- Upright pin on which a small guide roller turns, in a notch at the foot of a wall. A loader slide pushes the roller sideways with up to 20 N.
- Heights in mm from the wall's underside, on the pin's axis.
- Roller with its two flanged plastic bushes: 1.4 to 17.9; bore 6.04, flanges 11 across. The pin must also carry its weight.
- Wall: bore of 6 from 18.2 to its top at 57. The notch below is open, so the pin is held from above only.
- Nothing may hang below 0.
- Above the wall, a turning drum passes 7.2 from the axis.
- The roller must come off for service.
- Wiped with isopropanol. Yearly need: 400.

Because the notch is open below, the pin hangs as a cantilever from the wall. The push acts 8.55 mm under the bore's mouth: 20 × 8.55 = 171 N mm, or 8 MPa in a 5.96 mm shank. Strength is no issue, so free-cutting stainless 303 is enough, and it resists the wiping.

The pin goes in from below. A head 8.4 mm across and 1.2 mm high carries the lower bush and ends 0.2 mm above the underside. At the top, a standard groove for a size 5 E-clip starts 57.2 mm above the head. That leaves room for a 1.6 mm washer on the wall, and the pin drops out once the clip is off.

The shank is 59.5 mm long, ten times its diameter, so it is turned against the tailstock on a stub that is faced off afterwards. A 0.4 mm chamfer leads it into the bushes.

The part in build123d (millimetres):

```python
"""Roller pin, upright. Z = 0 is the top of its head, 1.4 above the wall's underside."""

from build123d import *

M6_WASHER_T = 1.6
E_CLIP_T = 0.7
WALL_H = 57
ROLLER_Z = 1.9
BUSH_FLANGE = 0.5
PIN_D = 5.96
PIN_HEAD_D = 8.4
PIN_HEAD_H = 1.2
PIN_TIP = 2.3
PIN_GROOVE_D, PIN_GROOVE_W = 5, E_CLIP_T + 0.05  # DIN 6799 size 5
PIN_GRIP = WALL_H + M6_WASHER_T - ROLLER_Z + BUSH_FLANGE
UP, DOWN = (Align.CENTER, Align.CENTER, Align.MIN), (Align.CENTER, Align.CENTER, Align.MAX)

with BuildPart() as pin:
    Cylinder(PIN_HEAD_D / 2, PIN_HEAD_H, align=DOWN)
    Cylinder(PIN_D / 2, PIN_GRIP + PIN_TIP, align=UP)
    chamfer(pin.edges().group_by(Axis.Z)[-1], 0.4)
    with BuildSketch(Plane.XY.offset(PIN_GRIP)):
        Circle(PIN_D)
        Circle(PIN_GROOVE_D / 2, mode=Mode.SUBTRACT)
    extrude(amount=PIN_GROOVE_W, mode=Mode.SUBTRACT)

result = pin.part
```
